- Covers a grease nipple on a farm conveyor. The user pulls it off by hand, greases, and pushes it back; it must not get lost while open.
- Datum: underside of the nipple's hexagon, heights along its axis.
- Nipple: a cone narrows from 6 mm diameter at 2 mm to 4.8 at 3.6. The neck, 4.8 mm, runs to 4.0. The head is 6.5 mm across from 4.8 to 5.8, and the tip is at 7.5.
- The gun's coupler grips the head, which must be free when the cap is open.
- Fitted by pushing on by hand, with no tools.
- Dust, rain, -10 to 80 °C.
- Yearly need: 200,000.

Cover, tether and handle can be one piece if the material is soft enough to stretch over the head. LDPE is, and it moulds cheaply in one flat shot.

The eye has a 5.7 mm bore. It stretches 14% over the 6.5 mm head, then rests on the cone below the neck, 2.4 mm up, and leaves the head free for the gun. A strap of 2.4 × 0.8 mm joins it to the cup 22.5 mm away and folds over to close. A tab on the other side of the eye gives the fingers a hold on it.

The cup's bore is 6.2 mm, so it grips the head. A low ring of 6 mm inside diameter, 0.8 mm in from the mouth, catches underneath it. The ring is low and rounded, so it strips off the mould's core once the slides round the cup have opened. The cup's walls of 0.8 to 0.9 mm cool evenly.

The model, in OpenSCAD:

```openscad
// Dust cap. Pull tab, eye, strap and cup, moulded flat; it hangs open.
// The origin is the middle of the eye's underside, 2.4 mm above the underside of the nipple's hexagon; z runs toward the nipple's tip.

$fn = 96;

EYE_D = 8;
EYE_BORE = 5.7;
EYE_T = 1.3;
STRAP_W = 2.4;
STRAP_T = 0.8;
TAB_L = 10.5;
TAB_W = 3;
CUP_X = 22.5;
CUP_H = 6.8;
CUP_RIM = 8.4;
CUP_D = 8;
CUP_BORE = 6.2;
CUP_DRAFT = 0.6;
CUP_RING = 6;  // a ring in its mouth catches under the head
CUP_RING_R = 0.4;
CUP_RING_DOWN = 0.8;
CUP_CHAMFER = 0.25;
eps = 0.01;

module slot(x1, x2, w) {
    hull()
        for (x = [x1, x2])
            translate([x, 0]) circle(d = w);
}

// Wall and catch ring; the draft thins the wall from both sides towards the mouth
module cup() {
    draft = (CUP_H - STRAP_T) * tan(CUP_DRAFT);
    mouth = CUP_BORE / 2 + draft;
    rotate_extrude() {
        polygon([
            [CUP_BORE / 2, 0],
            [CUP_D / 2, 0],
            [CUP_D / 2, STRAP_T],
            [CUP_D / 2 - draft, CUP_H],
            [mouth + CUP_CHAMFER, CUP_H],
            [mouth - CUP_CHAMFER * sin(CUP_DRAFT), CUP_H - CUP_CHAMFER * cos(CUP_DRAFT)],
            [CUP_BORE / 2, STRAP_T]
        ]);
        translate([CUP_RING / 2 + CUP_RING_R, CUP_H - CUP_RING_DOWN])
            circle(r = CUP_RING_R);
    }
}

difference() {
    union() {
        linear_extrude(STRAP_T) {
            slot(0, CUP_X, STRAP_W);
            slot(TAB_W / 2 - TAB_L, 0, TAB_W);
            translate([CUP_X, 0]) circle(d = CUP_RIM);
        }
        cylinder(d = EYE_D, h = EYE_T);
        translate([CUP_X, 0, 0]) cup();
    }
    translate([0, 0, -eps]) cylinder(d = EYE_BORE, h = EYE_T + 2 * eps);
}
```
